- Catches a 55 kg lift carriage if its chain breaks. In normal work the chain pulls on it and holds it back.
- Datum: its pivot, a 10 mm shoulder screw between lugs 11 apart.
- Chain side: a block 28 high is welded on, its near face 24.6 inward. The chain pulls up 45 inward.
- Rest stop: a plate edge 2 outward, from 25 to 37 below. A spring in that edge pushes outward with 82 N.
- Rack: level-topped teeth, tips 34 outward, 10 deep, pitch 20, 5 thick.
- Swing: 18 degrees, until the chain's block lands on the plate.
- Worst load: a 25 mm fall stopped within 5 mm, so 550 N x 30/5 = 3.3 kN, upward on the tip.
- 300 a year.

The piece is a bell crank: one arm inward to the chain's block, one leg down to the rack. At rest the leg's inner edge lies against the plate, and the tip stands 28 mm out, 6 short of the teeth. Swung 18 degrees it reaches 42.7 and goes nearly 9 mm into them.

The tip's underside is cut at 18 degrees, so that it lies level on a tooth when swung out and doesn't ride off a corner. The tooth pushes up outside the pivot, which drives the pawl further in.

The leg is 20 wide and 10 thick. At its root, 3.3 kN acts on 23 mm: 76 N m on 667 mm³, with direct pressure about 130 MPa. S355 leaves a factor of 2.7 for a shock that is only estimated.

It is laser-cut from plate. The pivot hole is reamed after the block is welded on, as welding would pull it out of round.

The model, in CadQuery:

```python
"""Pawl. Drawn from its pin. Swung out, the underside of its tip lies level on a tooth."""

import math
import cadquery as cq

CHAIN_PITCH = 12.7
SPROCKET_TEETH = 15
SPROCKET_R = CHAIN_PITCH / 2 / math.sin(math.pi / SPROCKET_TEETH)
LINK_HIGH = 8.9
ANCHOR_T = 12
ANCHOR_Y = SPROCKET_R + LINK_HIGH
LINK_BLOCK = (42, 28)
PAWL_Y = 76
PAWL_T = 10
PAWL_SWING = 18
PAWL_PIN = 10
PAWL_HEEL = 2
PAWL_TIP = (28, -52)


def shape(*corners, thickness):
    """A plate through corners (x, y) or (x, y, radius)."""
    plate = cq.Workplane("XY").polyline([c[:2] for c in corners]).close().extrude(thickness)
    for x, y, radius in (c for c in corners if len(c) == 3):
        corner = cq.selectors.NearestToPointSelector((x, y, thickness / 2))
        plate = plate.edges("|Z").edges(corner).fillet(radius)
    return plate


(tip_y, tip_z), back, half = PAWL_TIP, ANCHOR_Y + ANCHOR_T - PAWL_Y, LINK_BLOCK[1] / 2
heel_z = tip_z + (tip_y - PAWL_HEEL) * math.tan(math.radians(PAWL_SWING))
pawl = shape(
    (back, half),
    (back, -half),
    (PAWL_HEEL, -half, 6),
    (PAWL_HEEL, heel_z, 2),
    (tip_y, tip_z, 0.5),
    (tip_y - 6, tip_z + 20, 20),
    (tip_y - 6, half, 16),
    thickness=PAWL_T,
).cut(cq.Workplane("XY").circle(PAWL_PIN / 2).extrude(PAWL_T))

result = pawl
```
